A telescopic mast hangs its outer stage on two leaf chains. Each starts at a fixed arm on the mast's back plate, and that arm is your part. Sixty a year.

Datum: the vertical seat on the plate, midway between two M8 screws that come from behind, 15 mm above and below, and reach 12 mm into the arm. The chain rises 100 mm in front of the seat. It ends in an M8 eye bolt with a 50 mm shank pointing down, secured by two nuts; the bolt must let out by 4 mm to even up the chains.

A plate of the moving stage passes 110 mm in front of the seat. The load is 650 N upward, should one chain carry everything. Dry, indoors.

With 650 N at 100 mm the arm sees 65 N m at its seat. Milled 6061, 20 mm wide and 50 mm high there, bends with only 8 N/mm², so stiffness and room for spanners shape it more than strength.

The top is level. The underside rises from 50 mm depth near the seat to 25 mm at the tip, which opens the space for the two nuts. The 50 mm shank passes 25 mm of arm and 13.6 mm of nuts, and keeps thread in hand for the 4 mm of adjustment.

The tip ends at 108 mm, 2 mm clear of the passing plate. The bolt's hole is 9 mm.

Two M8 threads, 18 mm deep, take the screws. The lower one is loaded most: 65,000 / 40 = 1.6 kN, measured from the arm's top edge.

The part in build123d (millimetres):

```python
"""Chain anchor."""

import math
from build123d import *

def grid(u, v, at=(0, 0)):
    """The points u to either side and v above and below a centre."""
    return [(at[0] + a, at[1] + b) for a in sorted({-u, u}) for b in sorted({-v, v})]


PITCH = {3: 0.5, 4: 0.7, 5: 0.8, 6: 1, 8: 1.25, 10: 1.5, 12: 1.75}
CLEAR = {3: 3.4, 4: 4.5, 5: 5.5, 6: 6.6, 8: 9, 10: 11, 12: 13.5}
RAIL_20 = dict(w=20, h=17.5, floor=9, m=5, thread=6, top=30, block_w=44, block_l=78, holes=grid(16, 18))  # size 20 profile rail and square block
SECTION = (80, 40)
CROSS_T = 10
STAGE_GAP = RAIL_20["top"] + CROSS_T
FIXED_X = 310
MIDDLE_X = FIXED_X + SECTION[0] + STAGE_GAP
FIXED_BACK = FIXED_X - SECTION[0] / 2
SHEAVE_D = 120
ANCHOR_BOLTS = grid(0, 15)
ANCHOR_H = 50
WAYS = {"+x": (1, 0, 0), "-x": (-1, 0, 0), "+y": (0, 1, 0), "-y": (0, -1, 0), "+z": (0, 0, 1), "-z": (0, 0, -1)}
SUB = Mode.SUBTRACT


def spot(axis, along, u, v):
    """The point that lies so far along an axis, with its other two coordinates in their usual order."""
    return {"x": (along, u, v), "y": (u, along, v), "z": (u, v, along)}[axis[-1]]


def seats(way, along, points):
    """Places on a face, their z pointing out of it."""
    return [Plane(spot(way, along, *p), x_dir=(0, 1, 0) if way[1] == "x" else (1, 0, 0), z_dir=WAYS[way]).location for p in points]


def outline(corners):
    """A face from its corners, (u, v) or (u, v, radius)."""
    points, path = [Vector(c[0], c[1]) for c in corners], []
    for k, corner in enumerate(corners):
        here, radius = points[k], corner[2] if len(corner) > 2 else 0
        back, on = (points[k - 1] - here).normalized(), (points[(k + 1) % len(points)] - here).normalized()
        half = math.radians(back.get_angle(on)) / 2
        reach = radius / math.tan(half)
        path.append((here + back * reach, here + (back + on).normalized() * (radius / math.sin(half) - radius), here + on * reach) if radius else (here,))
    edges = []
    for bend, following in zip(path, path[1:] + path[:1]):
        edges += [Edge.make_three_point_arc(*bend)] if len(bend) == 3 else []
        edges += [Edge.make_line(bend[-1], following[0])] if (bend[-1] - following[0]).length > 1e-6 else []
    return Face(Wire(edges))


def pegs(axis, d, points, start, end, mode=Mode.ADD):
    with Locations(*seats("+" + axis, (start + end) / 2, points)):
        Cylinder(d / 2, abs(end - start), mode=mode)


def holes(axis, d, points, start, end):
    pegs(axis, d, points, start, end, SUB)


def sink(profile, way, points, face):
    """Cuts a revolved hole of (radius, depth) into a face at each point."""
    tool = Solid.revolve(Plane.XZ * outline([(0, 0), *((r, -depth) for r, depth in profile), (0, -profile[-1][1])]), 360, Axis.Z)
    add([place * tool for place in seats(way, face, points)], mode=SUB)


def tapped(way, m, points, face, depth):
    """Blind threads; the core is drilled three pitches deeper."""
    core, floor = round(m - PITCH[m], 1) / 2, depth + 3 * PITCH[m]
    sink([(m / 2, 0), (m / 2, depth), (core, depth), (core, floor), (0.01, floor + 0.6 * core)], way, points, face)


reach, half = MIDDLE_X - SHEAVE_D / 2 - FIXED_BACK, ANCHOR_H / 2
with BuildPart() as part:
    with BuildSketch(Plane.XZ):
        add(outline([(0, -half), (30, -half, 5), (reach - 14, 0, 10), (reach + 8, 0), (reach + 8, half), (0, half)]))
    extrude(amount=10, both=True)
    holes("z", CLEAR[8], [(reach, 0)], 0, half)
    tapped("-x", 8, ANCHOR_BOLTS, 0, 18)

result = part.part
```
